- Brings rinse liquid through a tank's floor: a hose elbow joins below, a plastic feed stem stands above.
- Datum: the floor's underside, z up. The floor is 316 sheet, 1.2 thick, with a hole of 18.2.
- Stem: end of 13.8 diameter with an O-ring that seals in a bore of 14. It stands at z = 8, and the ring sits 3 above its end. Its top follows a floating block by up to 1.4 sideways, so it must be able to tilt. The block's underside is at z = 35.
- Elbow: G1/2 swivel nut, thread 11 deep, with a flat PTFE seal at z = -18.
- Water at 2 l/min and 0.2 bar, or solvent at 0.4 l/min.
- The joint with the floor must be tight for good.
- 120 a year, two a machine.

The joint has to last under solvent, so the nipple is welded in, and is turned from 316 like the floor. A body of 18 mm passes the hole, and a collar of 25 × 3 mm stops against the underside.

Above, a socket of 14 mm bore and 8 mm depth takes the stem. It is short, so the stem can tilt, and a 0.8 mm lead-in spares the O-ring. The socket's floor lies 6.8 mm above the sheet, which keeps the sealing bore away from the weld.

Below the collar comes a relief of 18.2 mm diameter, under the thread's root, where the threading tool runs out. Then 12 mm of G1/2 end in a flat face for the PTFE seal. An 8 mm bore runs through.

The part in OpenSCAD (millimetres):

```openscad
// Nipple.

$fn = 96;
eps = 0.01;

SLEEVE_LEAD = 0.8;
STEM_SEAT = [14, 8];
NIPPLE_BODY = 18;
NIPPLE_BORE = 8;
NIPPLE_TIP = 16;
PIPE_THREAD = 20.96;  // G1/2
NIPPLE_COLLAR = [25, 3];
NIPPLE_L = 18;

// Bore down from the origin with a lead-in chamfer.
module seat(d, depth, lead = 0.5) {
    translate([0, 0, -depth])
        cylinder(d = d, h = depth + eps);
    translate([0, 0, -lead])
        cylinder(d1 = d, d2 = d + 2 * (lead + eps), h = lead + eps);
}

// Revolves the section (diameter, z) about z.
module turned(section) {
    rotate_extrude()
        polygon([for (p = section) [p[0] / 2, p[1]]]);
}

NIPPLE_RELIEF = [18.2, 3];

collar = NIPPLE_COLLAR[0];
high = NIPPLE_COLLAR[1];
relief = NIPPLE_RELIEF[0];
wide = NIPPLE_RELIEF[1];
d = PIPE_THREAD;

difference() {
    turned([
        [NIPPLE_BORE, NIPPLE_TIP],
        [NIPPLE_BODY, NIPPLE_TIP],
        [NIPPLE_BODY, 0],
        [collar, 0],
        [collar, -high],
        [relief, -high],
        [relief, -high - wide],
        [d, -high - wide],
        [d, 1.2 - NIPPLE_L],
        [d - 2.4, -NIPPLE_L],
        [NIPPLE_BORE, -NIPPLE_L]
    ]);
    translate([0, 0, NIPPLE_TIP])
        seat(STEM_SEAT[0], STEM_SEAT[1], SLEEVE_LEAD);
}
```
